- Job: give a guide rail and a gear rack a true seat on the front of a welded box beam, whose own wall is neither flat nor thick enough (10 mm).
- Heights are from the beam's underside. The rail is 45 wide with its middle at 455, and takes M12 screws at 105 pitch. The rack is module 3 with its pitch line at 382, its back at 408 and M8 screws at 180 pitch, in a row at 399.
- Rail and rack share one seat plane, 20 in front of the beam's wall, and must run parallel over 10 080 mm.
- The rail comes in lengths of 3360; joints in the seat must not fall on its joints.
- The carriage pulls the rail outward with up to 30 kN over three guide blocks, and hangs 12 kN on it. The rack takes 10 kN along the beam.
- Dry hall with welding dust. 80 a year, four per beam.

Four lengths of 2520 make up the run, and their joints miss those of the 3360 rails. Each is sawn from flat bar 110 wide, which spans rack and rail with a margin at both edges. Mild steel welds well to the beam and is strong enough for the threads.

Nothing is machined until all four are welded on and the beam is stress relieved; then the whole run is milled in line. The bar starts 25 thick and the seats are cut to 20. Between them I leave a rib 24.5 wide and 5 high. The rack's back bears on one flank and the rail on the other, so milling both flanks in one set-up makes them parallel.

M12 and M8 threads go right through. The end holes lie half a pitch from each end, 52.5 and 90 mm, so both patterns carry on across the joints.

The part in CadQuery (millimetres):

```python
"""X strip. Flat bar under rail and rack. Its seats are milled and tapped once its girder is welded and stress relieved. y = 0, the bar's middle, lies 430 above the beam's underside, and z = 0 on the beam's wall."""

import cadquery as cq

RAIL = dict(w=45, pitch=105)  # width, hole pitch
RACK = dict(w=29, pitch=180, row=17)  # square section, hole pitch, hole row behind the pitch line
RACK_MODULE = 3
X_LENGTH = 96 * RAIL["pitch"]
X_STRIPS = 4
X_STRIP_L = X_LENGTH / X_STRIPS
X_STRIP_T = 20
X_RAIL_UP = 455
X_RACK_UP = 382
X_STRIP_UP = 430
X_STRIP_W = 110
STRIP_STOCK = 5  # what is left of the stock between rack and master rail is the datum of both

rail_y = X_RAIL_UP - X_STRIP_UP
rack_y = X_RACK_UP - X_STRIP_UP

# the datum rib, from the rack's back to the side of the rail next to it
rib_y0 = rack_y + RACK["w"] - RACK_MODULE
rib_y1 = rail_y - RAIL["w"] / 2


def holes(pitch, y, d):
    """A row of holes of diameter d along the bar, through its milled thickness."""
    n = int((X_STRIP_L - 40) // pitch) + 1
    return cq.Workplane("XY", origin=(0, y, 0)).rarray(pitch, 1, n, 1).circle(d / 2).extrude(X_STRIP_T)


bar = cq.Workplane("XY").box(X_STRIP_L, X_STRIP_W, X_STRIP_T, centered=(True, True, False))
rib = cq.Workplane("XY", origin=(0, (rib_y0 + rib_y1) / 2, X_STRIP_T)).box(
    X_STRIP_L, rib_y1 - rib_y0, STRIP_STOCK, centered=(True, True, False)
)

# the drill runs on into the girder's wall, which is drawn whole
result = (
    bar.union(rib)
    .cut(holes(RAIL["pitch"], rail_y, 12))
    .cut(holes(RACK["pitch"], rack_y + RACK["row"], 8))
)
```
